Each corner of a tracked robot has an axle end bolted to the hull's side. Design its bearing housing: one piece for all four corners, 160 a year. Mud and water outside.

Datum: the wall's outer face, on the axle; z outward, x toward the hull's middle at the rear.
- Wall: recess 62 wide and 3 deep. M5 threads at y ±39.5; front x ±28.5, rear x 27.5 and −8.5.
- The rear housing slides 22 toward +x and 3 back to tension a belt. Its recess reaches from x −34 to 53 and must stay covered in use. An M6 screw pushes the housing toward −x, at z 8.
- Two bearings 35 × 55 × 10, at z −2 to 8 and 38 to 48; shaft seal 40 × 55 × 7 at z 49 to 56.
- A pulley turns round it: from z 14 stay within radius 65, and end before z 57.

Belt pull: 840 N at z 38.

One piece must sit still in front and slide at the rear. Its flange therefore has four slots with 25 mm of travel; the front screws simply stand further apart in them.

I turn it from 6061-T6 and mill the flange afterwards. The bearing seats are 54.98 mm, for a press fit. The outer seat runs on to take the seal, so both share one bore.

The tube is 62 mm outside, 3.5 mm round the bearings. Between them it necks to 56 mm over a 51 mm bore. Through the outer bearing, belt pull bends that neck with 735 N × 30 mm = 22 N m, about 4 MPa, so the metal is not missed.

The flange is 6 mm thick and reaches 57 mm on one side but 50 on the other. At full tension the long side still covers the recess by 1 mm. A pad 12 mm high gives the screw a face to push on; the bare flange ends below its middle.

The model, in FreeCAD:

```python
"""Bearing carrier. z = 0 lies on the side plate. Two 6907 bearings and a 40 x 55 x 7 seal."""

import FreeCAD as App
import Part
from FreeCAD import Vector

HULL_HALF = 125
BEARING_D, BEARING_SEAT, BEARING_W, SEAL_W = 55, 54.98, 10, 7  # N7
SPACER_LONG = 30
SPIGOT_D = 62
SPIGOT_H = 3
FLANGE_SHORT, FLANGE_LONG, FLANGE_H, FLANGE_T, CARRIER_TUBE = 50, 57, 96, 6, 62  # the long side keeps the rear slot covered
CARRIER_NECK, JACK_PAD = 56, (10, 14, 12)  # diameter between the bearings; length, width and height of the pad that the jack bolt pushes
SLOT_Y, SLOT_Z = 18, 39.5
SLACKEN, TIGHTEN = 22, 3  # travel of each rear carrier
TRAVEL = SLACKEN + TIGHTEN
INNER_BEARING_X = 123
OUTER_BEARING_X = INNER_BEARING_X + BEARING_W + SPACER_LONG
SEAL_X = OUTER_BEARING_X + BEARING_W + 1
CARRIER_END = SEAL_X + SEAL_W
METRIC = {3: (0.5, 3.4, 2.5, 5.5), 4: (0.7, 4.5, 3, 7), 5: (0.8, 5.5, 4, 8.5), 6: (1, 6.6, 5, 10), 8: (1.25, 9, 6, 13), 10: (1.5, 11, 8, 16), 12: (1.75, 13.5, 10, 18)}
Z = Vector(0, 0, 1)


def outline(*points):
    """A polygon with square corners; the third number rounds that corner."""
    arcs = []
    for k, (x, y, radius) in enumerate(points):
        here = Vector(x, y, 0)
        before = Vector(points[k - 1][0], points[k - 1][1], 0)
        after = Vector(*points[(k + 1) % len(points)][:2], 0)
        start = here + (before - here).normalize() * radius
        stop = here + (after - here).normalize() * radius
        centre = start + stop - here
        middle = centre + (here - centre).normalize() * radius
        arcs.append((start, middle, stop))
    edges = []
    for k, (start, middle, stop) in enumerate(arcs):
        edges.append(Part.Arc(start, middle, stop).toShape())
        edges.append(Part.LineSegment(stop, arcs[(k + 1) % len(arcs)][0]).toShape())
    return Part.Face(Part.Wire(edges))


def slot(x, y, length, width):
    """A slot along x; length is between the centres of its ends."""
    a, r = length / 2, width / 2
    edges = [
        Part.LineSegment(Vector(x - a, y - r, 0), Vector(x + a, y - r, 0)).toShape(),
        Part.Arc(Vector(x + a, y - r, 0), Vector(x + a + r, y, 0), Vector(x + a, y + r, 0)).toShape(),
        Part.LineSegment(Vector(x + a, y + r, 0), Vector(x - a, y + r, 0)).toShape(),
        Part.Arc(Vector(x - a, y + r, 0), Vector(x - a - r, y, 0), Vector(x - a, y - r, 0)).toShape(),
    ]
    return Part.Face(Part.Wire(edges))


def half_section(*points):
    """The section (radius, z) of a round piece; a third number chamfers that corner."""
    places = [Vector(p[0], 0, p[1]) for p in points]
    corners = []
    for k, point in enumerate(points):
        here = places[k]
        near = [places[k - 1], places[(k + 1) % len(points)]]
        corners += [here + (p - here).normalize() * point[2] for p in near] if len(point) > 2 else [here]
    return Part.Face(Part.makePolygon(corners + [corners[0]]))


def drill(shape, point, out, diameter, depth):
    """A plain hole in a face that looks along out."""
    return shape.cut(Part.makeCylinder(diameter / 2, depth, point, -out))


def seat(shape, point, out, diameter, depth):
    """A bore with a lead-in."""
    shape = drill(shape, point, out, diameter, depth)
    return shape.cut(Part.makeCone(diameter / 2 + 0.5, diameter / 2, 0.5, point, -out))


NECK_Z = (JACK_PAD[2] + 1, OUTER_BEARING_X - HULL_HALF - 3)

end, seat_r = CARRIER_END - HULL_HALF, BEARING_D / 2
first, second = INNER_BEARING_X + BEARING_W - HULL_HALF, OUTER_BEARING_X - HULL_HALF
spigot, tube, neck = (SPIGOT_D - 0.06) / 2, CARRIER_TUBE / 2, CARRIER_NECK / 2
half = FLANGE_H / 2
flange = outline((-FLANGE_SHORT, -half, 16), (FLANGE_LONG, -half, 22), (FLANGE_LONG, half, 22), (-FLANGE_SHORT, half, 16))
carrier = flange.extrude(Z * FLANGE_T)
for x in (-SLOT_Y, SLOT_Y):
    for y in (-SLOT_Z, SLOT_Z):
        carrier = carrier.cut(slot(x, y, TRAVEL, METRIC[5][1]).extrude(Z * FLANGE_T))
pad = Part.makeBox(*JACK_PAD, Vector(FLANGE_LONG - JACK_PAD[0], -JACK_PAD[1] / 2, 0))
section = half_section((0, 0.2 - SPIGOT_H), (spigot, 0.2 - SPIGOT_H, 0.5), (spigot, 0), (tube, 0), (tube, NECK_Z[0]), (neck, NECK_Z[0]), (neck, NECK_Z[1]), (tube, NECK_Z[1]), (tube, end, 0.5), (0, end))
body = section.revolve(Vector(0, 0, 0), Z, 360)
carrier = carrier.multiFuse([pad, body]).removeSplitter()
carrier = seat(carrier, Vector(0, 0, 0.2 - SPIGOT_H), -Z, BEARING_SEAT, first + SPIGOT_H - 0.2)
carrier = seat(carrier, Vector(0, 0, end), Z, BEARING_SEAT, end - second)
carrier = drill(carrier, Vector(0, 0, end), Z, 2 * seat_r - 4, end)

result = carrier.removeSplitter()
Part.show(result)
```
